- Purpose: hold two back sheets of a wardrobe in line where they meet behind an open bay, with no upright to nail to.
- The sheets are 3 mm thick. Their upright edges face each other, 1.2 mm apart.
- Height datum: the floor board's upper face. The top board's underside is 1,556 above it.
- The sheets lie against the rear edges of floor and top, so whatever stands in front of the sheets must fit between those boards.
- Behind the sheets, the room's wall may be only 2 mm away; in front, a shelf's rear edge is 2 mm away.
- Load: clothes leaning on the back, and handling while the joined sheets are laid on the carcass.
- Seen from inside a white wardrobe, in a heated bedroom.
- One per wardrobe, 3,000 a year.

An H section grips both edges without nails or glue. White PVC suits it: it is sold as extruded profile, needs no paint and is simply sawn to length.

Each slot is 3.5 mm wide, which gives a 3 mm sheet 0.5 mm of play, so the buyer can push it on by hand. The web is 1.2 mm thick and fills the gap between the sheets. At 16 mm overall width, each edge sits 7.4 mm deep.

The walls are 1 mm. The whole section is 5.5 thick, so it stands only 1.25 mm proud of the sheets, front and back, when centred on them, and stays clear of shelf and wall. Its front leaf lies between floor and top, so the strip is cut to 1,553 mm, 3 less than the space. Rigid PVC grows by about 0.07 mm per metre and kelvin, so this strip grows 0.11 mm per kelvin. At 15 K above the temperature at which it was sawn, it is 1.6 mm longer, which leaves 1.4 mm for the saw's tolerance. A play of only 0.5 mm would be used up by 5 K of warming; at 15 K the strip would be about 1.1 mm too long, and would jam and bow out with the thin sheets.

The part in FreeCAD (millimetres):

```python
"""Joining strip."""

import FreeCAD as App
import Part
from FreeCAD import Vector

T = 18
FLOOR_Z = 310
TOP_Z = 1884
BACK_T, BACK_GAP = 3, 1.2
STRIP_W, STRIP_WALL, STRIP_SLOT, STRIP_PLAY = 16, 1, BACK_T + 0.5, 3  # an H profile; the play is in its length, as PVC grows with warmth

length = TOP_Z - T - FLOOR_Z - STRIP_PLAY

depth = STRIP_SLOT + 2 * STRIP_WALL
strip = Part.makeBox(STRIP_W, depth, length, Vector(-STRIP_W / 2, -depth / 2, 0))
slots = [
    Part.makeBox(STRIP_W, STRIP_SLOT, length, Vector(x, -STRIP_SLOT / 2, 0))
    for x in (-BACK_GAP / 2 - STRIP_W, BACK_GAP / 2)
]
strip = strip.cut(slots)

result = strip
Part.show(result)
```
